- The tray bridges two sleepers of a robot track and gives a drag chain a level bed.
- Datum: the sleepers' top, and the track's centreline.
- Sleepers are 120 mm wide, 890 mm apart, and neighbouring trays meet end to end on them. They have M6 threads 25 mm from their middle, at -111 and +211 mm across.
- The chain's bed lies 152 mm above the sleepers. Its channel is 208 mm wide with its middle at +78 mm. It is welded to two of a track's five trays; a third has the chain's end bracket, equally wide, welded on in its place.
- Side beams stand at -223 and +223 mm.
- A moving guard passes 156 mm above the sleepers, between -123 and -33 mm.
- Load: about 6 kg of chain and lines, and on one tray a pull of 50 N along the track.
- Hands reach the edges during service. Spatter falls on it.
- Yearly need: 300.

A bed 152 mm above its supports could be a plate on posts, but one folded sheet gives bed and legs together. I choose a top hat in 2 mm DC01, laser-cut and folded four times, which needs no tooling of its own.

The top is 294 mm wide over its walls and holds the 208 mm channel whole. The 150 mm walls act as deep beams between the sleepers, so 6 kg hardly bends them. The top stays 4 mm under the moving guard.

The feet turn outward, where a key reaches the four M6 screws from above. The right foot ends 2 mm short of the beam. The length is 888 mm, which leaves a 2 mm gap between neighbours on the 890 mm pitch.

The laser leaves square, sharp edges all round, and hands would meet them. So I have all edges of the flat blank deburred and rounded by 0.5 mm on both faces, before it is folded. The tray is powder coated last, after any channel or bracket is welded on.

The part in CadQuery (millimetres):

```python
"""Chain tray. z = 0 is the floor, 80 below the sleepers' top; x = 0 is the track's centreline, and y = 0 the tray's middle."""

import cadquery as cq

CLEAR = {3: 3.4, 4: 4.5, 5: 5.5, 6: 6.6, 8: 9, 10: 11, 12: 13.5, 16: 17.5, 20: 22}
SHEET = 2
PAD_THICK = 20
SLEEPER_HIGH = 60
SLEEPER_PITCH = 890
BEAM_Z = PAD_THICK + SLEEPER_HIGH
TRAY_X, TRAY_HALF, TRAY_FOOT, TRAY_HIGH = 50, 145, 26, 150


def make_chain_tray():
    """Drawn with square edges; all are deburred and rounded by 0.5 on the flat blank, on both faces."""
    left, right, top = TRAY_X - TRAY_HALF, TRAY_X + TRAY_HALF, BEAM_Z + TRAY_HIGH
    profile = [
        (left - TRAY_FOOT, BEAM_Z),
        (left, BEAM_Z),
        (left, top),
        (right, top),
        (right, BEAM_Z),
        (right + TRAY_FOOT, BEAM_Z),
        (right + TRAY_FOOT, BEAM_Z + SHEET),
        (right + SHEET, BEAM_Z + SHEET),
        (right + SHEET, top + SHEET),
        (left - SHEET, top + SHEET),
        (left - SHEET, BEAM_Z + SHEET),
        (left - TRAY_FOOT, BEAM_Z + SHEET),
    ]
    tray = cq.Workplane("XZ").polyline(profile).close().extrude(SLEEPER_PITCH / 2 - 1, both=True)

    # bends: the inside radius, then the outside
    reach = TRAY_HALF + SHEET + 1
    tray = (
        tray.edges("|Y")
        .filter(lambda e: abs(e.Center().x - TRAY_X) < reach and BEAM_Z + 1 < e.Center().z < top + 1)
        .fillet(SHEET)
    )
    tray = (
        tray.edges("|Y and (<Z or >Z)")
        .filter(lambda e: abs(e.Center().x - TRAY_X) < reach)
        .fillet(2 * SHEET)
    )

    # clearance holes in the feet
    return (
        tray.copyWorkplane(cq.Workplane("XY", origin=(TRAY_X, 0, BEAM_Z + SHEET)))
        .rarray(2 * (TRAY_HALF + 16), SLEEPER_PITCH - 2 * 25, 2, 2)
        .hole(CLEAR[6], SHEET)
    )


result = make_chain_tray()
```
